The soft nose of a toy dart that leaves its launcher at about 4.5 m/s and may hit a face.

- It goes on a polypropylene shaft 4.4 mm across. From the shaft's shoulder forward there is a neck 2.2 mm across and 3.5 mm long. A bead up to 3.8 mm across follows and ends 10.5 mm from the shoulder.
- The shaft reaches 60 mm back from the shoulder. The whole dart must not fit a test cylinder whose longest slant is 65.3 mm, with several millimetres to spare.
- The nose must not enter the launcher's 5 mm bore.
- A 67 N pull must not take it off, and children will chew it.
- Two darts go with each toy, which makes 200,000 a year.

The nose has to be soft and stay on for good, so it is TPE moulded over the end of the shaft. A cap pushed on by hand could be pulled off again by hand.

It is 14 mm long, which makes the dart 74 mm and leaves nearly 9 mm over the cylinder's slant. That also puts 3.5 mm of soft material ahead of the hard bead. The nose swells to about 8.4 mm, too wide for the bore, and its front edge is rounded by 3 mm.

The TPE fills the neck behind the bead. The bead's step has π × (1.9² − 1.1²) = 7.5 mm², so 67 N presses on it with 9 MPa. That is high for a soft grade, so the bond between TPE and polypropylene has to carry part of the pull, and this needs a test.

At the shoulder the skirt stands 0.2 mm outside the shaft.

CAD program (CadQuery, mm):

```python
"""Dart tip."""

import cadquery as cq

DART_D, TIP_D, TIP_L = 4.4, 8.4, 14  # 74 long, so it stands out of the small-parts cylinder (65.3 on the slant)

# the thinner neck and the bead for the tip
bead_profile = (
    cq.Sketch()
    .polygon([(0, 0), (1.1, 0), (1.1, 3.5), (1.9, 4.5), (1.7, TIP_L - 3.8), (0, TIP_L - 3.5), (0, 0)])
    .vertices(cq.selectors.NearestToPointSelector((1.9, 4.5, 0)))
    .fillet(0.5)
    .reset()
    .vertices(cq.selectors.NearestToPointSelector((1.7, TIP_L - 3.8, 0)))
    .fillet(1)
    .reset()
)
bead = cq.Workplane("XZ").placeSketch(bead_profile).revolve(360, (0, 0, 0), (0, 1, 0))

tip_profile = (
    cq.Sketch()
    .polygon([(0, 0), (DART_D / 2 + 0.2, 0), (TIP_D / 2 + 0.2, 6), (TIP_D / 2 - 1, TIP_L), (0, TIP_L), (0, 0)])
    .vertices(cq.selectors.NearestToPointSelector((TIP_D / 2 + 0.2, 6, 0)))
    .fillet(10)
    .reset()
    .vertices(cq.selectors.NearestToPointSelector((TIP_D / 2 - 1, TIP_L, 0)))
    .fillet(3)
    .reset()
)
tip = cq.Workplane("XZ").placeSketch(tip_profile).revolve(360, (0, 0, 0), (0, 1, 0)).cut(bead)

result = tip
```
